Design the housing at the elbow of a handling arm; it joins the elbow drive to the forearm's roll drive. Zero is where the level elbow axis crosses the arm's middle plane.

- Elbow reducer: seat 100 mm to the right, facing right; Ø160 pilot, 17 mm long, sixteen M8 on Ø175.
- Elbow motor: face at 20 mm right, facing left; Ø110 pilot, four M8 on Ø145, 130 mm square, 157 mm long.
- Roll axis: 140 mm up, pointing forward. Roll reducer seat 161.5 mm forward: Ø90 body, Ø115 flange, twelve M4 on Ø102. A Ø125 × 13 bearing has its front face at 205 mm, under a Ø146 cap with sixteen M4 on Ø136.
- Roll motor: 60 mm square, 105 mm long, 52.5 mm beside the roll axis, belt-driven, behind the elbow axis. Cables for the wrist enter from the right.
- Roll plates: two 10 mm plates share a face 8 mm forward. The roll motor's takes four M4, the one for the roll shaft's rear bearing four M5 and two Ø5 dowels.
- Valve plate on top: face 228 mm up, four M6 at 95 and 165 mm forward, 6 and 42 mm right.
- Left side, 92 mm out: M16 × 1.5 each for a signal socket and an air union, M25 × 1.5 for the gland of the elbow motor's leads.

Peaks are 1,029 N m at the elbow and 137 N m in roll. Every kilogram here costs the shoulder 7.5 N m, which it hardly has. Oil mist outside, grease round the elbow gears. 1,000 a year.

Low mass rules, so this is an A356 sand casting with 8 mm general walls. Cores form the rooms, and the seats are milled.

Two crossing bodies give the shape. A barrel of 102 mm radius lies along the elbow axis, with most of the motor inside a Ø182 bore. A 22 mm wall divides motor from gears and holds the shaft seal. Above it a nose of 73 mm radius runs forward to 203 mm. A hollow gusset ties nose and barrel together where the forearm's weight bends them.

The peak elbow torque puts 1,029 / 0.0875 / 16 = 735 N on each reducer screw, which friction carries. The threads go 18 mm deep, more than twice their diameter, because the metal is soft.

In the nose the bearing seat, a Ø116 room and the Ø90 reducer seat are stepped down from one end, so they are bored on one axis. A box behind, open to the rear, gives access to roll motor, belt and plugs. The cable gland is sunk in a well on the right.

CAD program (build123d, mm):

```python
"""Elbow housing."""

import math
from collections import defaultdict, namedtuple
from build123d import *

X, Y, Z = Vector(1, 0, 0), Vector(0, 1, 0), Vector(0, 0, 1)
ORIGIN = (0, 0, 0)
ROLL_Z = 140
DRAFT = 1
LEAD_IN = 0.5
G18 = 9.728  # pipe thread G1/8
PITCH = {3: 0.5, 4: 0.7, 5: 0.8, 6: 1, 8: 1.25, G18: 0.907, 10: 1.5, 12: 1.75, 16: 2}
GLAND_PITCH = 1.5
ORING_LEAD, ORING_RAMP = 2.5, 20  # length and angle of the lead-in of a bore that takes an O-ring
Holes = namedtuple("Holes", "kind way points d depth through pitch", defaults=(False, 0))  # way: out of the face
Seat = namedtuple("Seat", "way centre steps cored sealed", defaults=(0, None))  # steps: (diameter, depth); cored: the hole as cast; sealed: the step with an O-ring


def plane(origin, way, across=None):
    across = across or (Y if abs(way.X) > 0.5 else X)
    return Plane(origin, x_dir=across - way * across.dot(way), z_dir=way)


def ring(centre, way, circle, count, start=0):
    """Points evenly spaced on a bolt circle."""
    return [tuple(plane(centre, way).from_local_coords(Vector(circle / 2, 0).rotate(Axis.Z, start + 360 * k / count))) for k in range(count)]


def shifted(points, way):
    return [tuple(Vector(p) + way) for p in points]


def tapped(size, depth, way, points, through=False, pitch=0):
    return Holes("tap", way, points, size, depth, through, pitch or PITCH[size])


def sunk(d, depth, way, points):
    return Holes("counterbore", way, points, d, depth)


def reamed(d, depth, way, points, through=False):
    return Holes("ream", way, points, d, depth, through)


Cycloidal = namedtuple("Cycloidal", "carrier body flange case_z flange_z seat_z top motor_z circle screws size out_circle out_size planet pin_circle pin throw cam")
SMALL = Cycloidal(140, 160, 190, 5, 19, 39, 56, 119, 175, 16, 8, 108, 10, 63, 142, 5, 1.2, 28)  # elbow
Wave = namedtuple("Wave", "flange thick circle size body depth out_z length bore shaft out_d out_circle out_screws in_d in_circle")
ROLL_UNIT = Wave(115, 9, 102, 4, 90, 27.5, 21, 55.5, 29, 35, 76, 57, 12, 42, 35.5)  # size 25
WAVE_SCREWS = 12
Motor = namedtuple("Motor", "side flange corner circle size pilot pilot_h stator brake length shaft shaft_l rotor")
MEDIUM = Motor(130, 12, 34, 145, 8, 110, 5, 78, 111, 157, 22, 35, 70)  # 1.3 kW
MOTOR_SEAL = (35, 52, 7)
MOTOR_WALL, MOTOR_SEAL_DEPTH = 22, 17
MOTOR_STEPS = [(MEDIUM.pilot, 6), (MOTOR_SEAL[1], MOTOR_SEAL_DEPTH), (44, MOTOR_WALL + 1)]
BELT_PITCH = 5
PULLEY_TEETH = 30
BELT_TEETH = {"roll": 51, "bend": 96, "twist": 150}
BELT_SPAN = {name: (teeth - PULLEY_TEETH) * BELT_PITCH / 2 for name, teeth in BELT_TEETH.items()}
ELBOW_Y = 139
BARREL_R = 102
BARREL_BORE_R = 91
BARREL_Y = -92
ELBOW_SEAT_Y, ELBOW_MOTOR_Y = ELBOW_Y - SMALL.seat_z, ELBOW_Y - SMALL.motor_z
NOSE_X, NOSE_R, ELBOW_WALL = -203, 73, 8
NOSE_ROWS = [*((x, -NOSE_R, NOSE_R, NOSE_R, NOSE_R - 2) for x in (-240, -200)),
             (-150, -73, 77, 71, 60), (-100, -76, 84, 69, 48), (-50, -79, 89, 68, 38), (0, -79, 90, 67, 36)]  # x, y from, y to, half height, corner
REAR_FROM, REAR_X, REAR_Y, REAR_Z = -10, 95, 91, (72, 210)
REAR_BOLTS = [(y, z) for y in (-78, 78) for z in (REAR_Z[0] + 13, REAR_Z[1] - 13)]
ROLL_X, ROLL_WALL, ROLL_ROOM = -161.5, 16, 116
FOREARM_BEARING = (100, 125, 13)
FOREARM_BEARING_X = -205
NOSE_CIRCLE = 136
NOSE_SCREWS = 16
BULKHEAD_X = -8
ROLL_MOTOR_Y = BELT_SPAN["roll"]
PLATE_SEAT = (-33, 84, ROLL_Z - 40, ROLL_Z + 40)
BEARING_PLATE_BOLTS = [(y, s * z) for y, z in ((-24, 27), (4, 33.5)) for s in (-1, 1)]
BEARING_PLATE_PINS, ROLL_PLATE_SLOTS = [(-10, z) for z in (-33, 33)], [(y, z) for y in (-17, 17) for z in (-35, 35)]
VALVE_Z = 228
VALVE_POSTS = [(x, y) for x in (-165, -95) for y in (6, 42)]
NOSE_GLAND, GLAND_WELL = (-98, 40, 172), 56  # sunk, so that the conduit can bend where it passes the lower arm
USER_OUTLET, AIR_OUTLET, LEAD_GLAND = (72, BARREL_Y, 176), (44, BARREL_Y, 176), (50, BARREL_Y, 108)
NOSE_CLIPS, NOSE_BOSS = [(-113, -80, 164), (-191, -80, 122)], (-164, -73, 117)
ELBOW_SEATS = {
    "case": Seat(Y, (0, ELBOW_SEAT_Y, 0), [(SMALL.body, 19)], SMALL.body - 4, sealed=0),
    "motor": Seat(-Y, (0, ELBOW_MOTOR_Y, 0), MOTOR_STEPS, 36),
    "roll": Seat(-X, (NOSE_X, 0, ROLL_Z), [(FOREARM_BEARING[1], FOREARM_BEARING_X + FOREARM_BEARING[2] - NOSE_X), (ROLL_ROOM, ROLL_X - NOSE_X), (ROLL_UNIT.body, ROLL_X + ROLL_WALL + 1 - NOSE_X)], 84)}
ELBOW_HOLES = {
    "case": tapped(SMALL.size, 18, Y, ring((0, ELBOW_SEAT_Y, 0), Y, SMALL.circle, SMALL.screws)),
    "gland face": sunk(46, 3, Y, shifted([NOSE_GLAND], Y * 3)),
    "conduit": tapped(32, ELBOW_WALL + 2, Y, [NOSE_GLAND], True, GLAND_PITCH),
    "motor": tapped(8, MOTOR_WALL + 6, -Y, ring((0, ELBOW_MOTOR_Y, 0), Y, MEDIUM.circle, 4, 45), True),  # through, for clamping; blanking screws close them
    "barrel cover": tapped(4, 9, -Y, ring((0, BARREL_Y, 0), Y, 191, 6)),
    "user socket": tapped(16, ELBOW_WALL + 2, -Y, [USER_OUTLET], True, GLAND_PITCH),
    "air outlet": tapped(16, ELBOW_WALL + 2, -Y, [AIR_OUTLET], True, GLAND_PITCH),
    "lead gland": tapped(25, ELBOW_WALL + 2, -Y, [LEAD_GLAND], True, GLAND_PITCH),
    "clips": tapped(5, 8, -Y, NOSE_CLIPS),
    "roll": tapped(ROLL_UNIT.size, 10, -X, ring((ROLL_X, 0, ROLL_Z), X, ROLL_UNIT.circle, WAVE_SCREWS)),
    "nose cap": tapped(4, 12, -X, ring((NOSE_X, 0, ROLL_Z), X, NOSE_CIRCLE, NOSE_SCREWS, 180 / NOSE_SCREWS)),
    "roll plate": tapped(4, 12, X, [(BULKHEAD_X, ROLL_MOTOR_Y + y, ROLL_Z + z) for y, z in ROLL_PLATE_SLOTS]),
    "bearing plate": tapped(5, 12, X, [(BULKHEAD_X, y, ROLL_Z + z) for y, z in BEARING_PLATE_BOLTS]),
    "bearing plate pins": reamed(5, 8, X, [(BULKHEAD_X, y, ROLL_Z + z) for y, z in BEARING_PLATE_PINS]),
    "clamping holes": Holes("drill", X, [(BULKHEAD_X, y, ROLL_Z + s * z) for y, z in ((13, 33), (-30, 17)) for s in (-1, 1)], 5.5, 16, True),
    "rear cover": tapped(5, 12, X, [(REAR_X, y, z) for y, z in REAR_BOLTS]),
    "grease face": sunk(12, 2, X, [(BARREL_R + 3, 56, 0)]),
    "grease": tapped(6, 28, X, [(BARREL_R + 1, 56, 0)], True),
    "valve plate": tapped(6, 12, Z, [(x, y, VALVE_Z) for x, y in VALVE_POSTS])}
SKETCH_PLANE = {"X": lambda v: Plane.YZ.offset(v), "Y": lambda v: Plane.XZ.offset(-v), "Z": lambda v: Plane.XY.offset(v)}


def corners(points):
    """The corner circles (x, y, r) of an anticlockwise polygon of (x, y, corner radius); r is negative at a hollow corner."""
    circles = []
    for a, b, c in zip(points[-1:] + points[:-1], points, points[1:] + points[:1]):
        here, r = Vector(b[:2]), b[2] if len(b) > 2 else 0
        u, v = (Vector(a[:2]) - here).normalized(), (Vector(c[:2]) - here).normalized()
        centre = here + (u + v) * (r / abs(u.cross(v).Z)) if r else here
        circles.append((centre.X, centre.Y, math.copysign(r, -u.cross(v).Z)))
    return circles


def oblong(x0, x1, y0, y1, r=0):
    return corners([(x0, y0, r), (x1, y0, r), (x1, y1, r), (x0, y1, r)])


def tangents(circles):
    """The straight stretches, as (start, end), of a band laid anticlockwise round the circles."""
    lines = []
    for (x0, y0, r0), (x1, y1, r1) in zip(circles, circles[1:] + circles[:1]):
        a = math.atan2(y1 - y0, x1 - x0) - math.acos((r0 - r1) / math.hypot(x1 - x0, y1 - y0))
        lines.append(((x0 + r0 * math.cos(a), y0 + r0 * math.sin(a)), (x1 + r1 * math.cos(a), y1 + r1 * math.sin(a))))
    return lines


def outline(circles, inset=0):
    """The sketch inside that band."""
    circles = [(x, y, r - inset) for x, y, r in circles]
    if len(circles) == 1:
        return Face(Wire.make_circle(circles[0][2], Plane((*circles[0][:2], 0))))
    lines, edges = tangents(circles), []
    for circle, before, after in zip(circles, lines[-1:] + lines[:-1], lines):
        if circle[2]:
            edges.append(Edge.make_tangent_arc(before[1], Vector(before[1]) - Vector(before[0]), after[0]))
        edges.append(Edge.make_line(*after))
    return Face(Wire(edges))


def prism(circles, axis, start, end, mode=Mode.ADD):
    """Extrudes an outline along X, Y or Z."""
    extrude(SKETCH_PLANE[axis](start) * outline(circles), amount=end - start, dir={"X": X, "Y": Y, "Z": Z}[axis], mode=mode)


def drafted(circles, axis, start, end, edge=0, draft=DRAFT, stock=0):
    """An outline drawn with draft from start to end, where its rim is rounded; stock carries it on behind its start."""
    lean, way = math.tan(math.radians(draft)), math.copysign(1, end - start)
    with BuildPart() as pad:
        loft([SKETCH_PLANE[axis](start + way * h) * outline(circles, h * lean) for h in (-stock, abs(end - start))], ruled=True)
        if edge:
            fillet(pad.faces().sort_by(getattr(Axis, axis))[-1 if end > start else 0].edges(), edge)
    return pad.part


def edges_at(part, *points):
    return [min(part.edges(), key=lambda edge: (edge @ 0.5 - Vector(point)).length) for point in points]


def blend(part, radius, *points):
    """Fillets the inside corners that run through these points, each from end to end."""
    sides = defaultdict(list)
    for face in part.faces():
        for edge in face.edges():
            sides[edge].append(face)
    ends = {edge: {tuple(round(v, 1) for v in edge @ k) for k in (0, 1)} for edge in sides}

    def hollow(edge):
        a, b = (sides[edge][k].normal_at(edge @ 0.5) for k in (0, -1))
        return a.dot(b) < 0.995 and part.solid().is_inside(edge @ 0.5 + (a - b).normalized() * 0.15)

    chain = edges_at(part, *points)
    for edge in chain:
        chain += [other for other, tips in ends.items() if tips & ends[edge] and other not in chain and hollow(other)]
    fillet(chain, radius)


def spin(profile, origin=ORIGIN, way=Z, mode=Mode.ADD):
    """Revolves a polygon of (radius, height, corner radius) about an axis."""
    revolve(plane(origin, way).location * (Plane.XZ * outline(corners(profile))), axis=Axis(origin, way), mode=mode)


def rod(d, start, end, origin=ORIGIN, way=Z, mode=Mode.ADD):
    extrude(plane(origin, way).offset(start) * outline([(0, 0, d / 2)]), amount=end - start, dir=way, mode=mode)


def bore(seats):
    """Cuts stepped seats, each step with its lead-in."""
    for seat in seats:
        line, top = [(0, 0)], 0
        for k, (d, depth) in enumerate(seat.steps):
            wide, long = (ORING_LEAD * math.tan(math.radians(ORING_RAMP)), ORING_LEAD) if k == seat.sealed else (LEAD_IN, LEAD_IN)
            line += [(d / 2 + wide, top), (d / 2, top + long), (d / 2, depth)]
            top = depth
        spin(line + [(0, top)], seat.centre, -seat.way, Mode.SUBTRACT)


def pilot_drill(holes):
    """Diameter and depth of the drill that goes before a tap or reamer."""
    if holes.kind == "tap":
        return round(holes.d - holes.pitch + 0.001, 1), holes.depth + 2 * holes.pitch
    return holes.d - 0.2, holes.depth + 1


def drill(patterns):
    """Cuts patterns of holes."""
    tools = []
    for holes in patterns:
        line = [(0, 0), (holes.d / 2, 0), (holes.d / 2, -holes.depth)]
        if holes.kind in ("tap", "ream") and not holes.through:
            d, depth = pilot_drill(holes)
            line += [(d / 2, -holes.depth), (d / 2, -depth)]
        hole = Solid.revolve(Plane.XZ * outline(corners(line + [(0, line[-1][1])])), 360, Axis.Z)
        tools += [plane(p, holes.way) * hole for p in holes.points]
    add(tools, mode=Mode.SUBTRACT)


def limb_sections(rows, wall=0):
    """Rounded sections along x, with draft from the parting at y = 0."""
    lean, sections = math.tan(math.radians(DRAFT)), []
    for x, y0, y1, half, r in rows:
        y0, y1, half, r = y0 + wall, y1 - wall, half - wall, r - wall
        points = [(0, -half), (y1, y1 * lean - half, r), (y1, half - y1 * lean, r), (0, half), (y0, half + y0 * lean, r), (y0, -half - y0 * lean, r)]
        sections.append(Plane.YZ.offset(x) * outline(corners(points)))
    return sections


def elbow_form(stock=0):
    with BuildPart() as form:
        loft([Pos(0, 0, ROLL_Z) * s for s in limb_sections(NOSE_ROWS)])  # nose
        for side, barrel_end in ((-1, BARREL_Y - stock), (1, ELBOW_SEAT_Y + stock)):
            add(drafted([(0, 0, BARREL_R)], "Y", 0, barrel_end))
            add(drafted([(-172, 96, 28), (0, 0, BARREL_R - 4), (-30, 130, 28), (-172, 130, 28)], "Y", 0, side * 66, 22))  # gusset
            add(drafted(oblong(REAR_FROM, REAR_X + 40, *REAR_Z, 16), "Y", 0, side * REAR_Y, 12))  # rear box
            for x in sorted({x for x, _ in VALVE_POSTS}):
                add(drafted(oblong(x - 11, x + 11, 180, VALVE_Z + 3, 2), "Y", 0, side * 52, 4))  # ribs under the valve plate
        add(drafted([(x, z, 15) for x, _, z in (AIR_OUTLET, USER_OUTLET)], "Y", -80, USER_OUTLET[1] - stock))
        add(drafted([(LEAD_GLAND[0], LEAD_GLAND[2], 16.5)], "Y", -80, LEAD_GLAND[1] - stock))
        for x, y, z in NOSE_CLIPS:
            add(drafted([(x, z, 10)], "Y", -60, y - stock))
        for x in (-68, -42):  # pads for the zero marks
            add(drafted(oblong(x - 9, x + 9, 150, 162, 3), "Y", -70, -82))
        add(drafted(oblong(90, BARREL_R + 3, -22, 22, 5), "Y", 0, 76, 3))  # grease pad
        blend(form, 5, (-197, -68, 115), (-117, -72, 173))
        prism(oblong(NOSE_X - stock, 150, -150, VALVE_Z + 2 * stock), "Y", -150, 150, Mode.INTERSECT)
        prism(oblong(REAR_X + stock, 160, 55, 260), "Y", -150, 150, Mode.SUBTRACT)
        fillet(edges_at(form, (-118, -66, 94), (-89, -66, 48), (-9, -79, ROLL_Z), (-122, 66, 88), (-91, 66, 44), (-4, 90, ROLL_Z)), 6)  # where nose, gusset, barrel and rear box meet
        add(drafted([(NOSE_BOSS[0], NOSE_BOSS[2], 11)], "Y", -55, NOSE_BOSS[1], 2))  # blank boss
        add(drafted([(NOSE_GLAND[0], NOSE_GLAND[2], GLAND_WELL / 2)], "Y", REAR_Y, NOSE_GLAND[1] + 3, 3), mode=Mode.SUBTRACT)
    return form.part


def elbow_rooms(stock=0):
    y, (z0, z1) = REAR_Y - ELBOW_WALL, (REAR_Z[0] + ELBOW_WALL, REAR_Z[1] - ELBOW_WALL)
    wall_x = BULKHEAD_X - 16
    with BuildPart() as nose:
        loft([Pos(0, 0, ROLL_Z) * s for s in limb_sections(NOSE_ROWS, ELBOW_WALL)])
        prism(corners([(-176, 90, 10), (-84, -8, 10), (-30, 90, 10), (-30, 130, 10), (-176, 130, 10)]), "Y", -54, 54)  # inside the gusset
        prism(oblong(ROLL_X + ROLL_WALL, wall_x, -100, 250), "Y", -100, 100, Mode.INTERSECT)
        rod(GLAND_WELL + 14, -ELBOW_WALL - 2, 60, NOSE_GLAND, Y, Mode.SUBTRACT)
    with BuildPart() as rooms:
        prism(oblong(-y, PLATE_SEAT[1] + 1, z0, z1, 6), "X", BULKHEAD_X + 6, REAR_X + 10)
        for by, bz in REAR_BOLTS:
            rod(18, BULKHEAD_X, REAR_X + 10, (0, by, bz), X, Mode.SUBTRACT)
            prism(oblong(*sorted((by, 1.2 * by)), *sorted((bz, bz + (bz - ROLL_Z) / 4))), "X", BULKHEAD_X, REAR_X + 10, Mode.SUBTRACT)
        prism(oblong(*PLATE_SEAT, 10), "X", BULKHEAD_X + stock, 0)
        prism([(0, ROLL_Z, 27.5), (ROLL_MOTOR_Y, ROLL_Z, 28.5)], "X", wall_x - 10, 0)  # round the roll belt
        prism([(-54, ROLL_Z - 4, 16), (-54, ROLL_Z + 26, 16)], "X", wall_x - 4, 0)  # cable way
        add(nose.part)
        rod(2 * BARREL_R - 5, -100, 100, way=Y, mode=Mode.SUBTRACT)
        rod(ELBOW_SEATS["roll"].cored, NOSE_X - 10, ROLL_X + 30, (0, 0, ROLL_Z), X)
        rod(ROLL_ROOM - 4, NOSE_X - 10, ROLL_X - 2, (0, 0, ROLL_Z), X)
        motor, gears = ELBOW_MOTOR_Y - stock, ELBOW_MOTOR_Y + MOTOR_WALL
        spin([(0, BARREL_Y - 10), (BARREL_BORE_R, BARREL_Y - 10), (BARREL_BORE_R, ELBOW_MOTOR_Y - 4), (BARREL_BORE_R - 2 - stock, ELBOW_MOTOR_Y - 4), (BARREL_BORE_R - 2 - stock, motor), (18, motor), (18, gears),
              (SMALL.body / 2 - 2, gears, 8), (SMALL.body / 2 - 2, ELBOW_SEAT_Y + 10), (0, ELBOW_SEAT_Y + 10)], way=Y)
    return rooms.part


with BuildPart() as housing:
    add(elbow_form())
    add(elbow_rooms(), mode=Mode.SUBTRACT)
    bore(ELBOW_SEATS.values())
    drill(ELBOW_HOLES.values())

result = housing.part
```
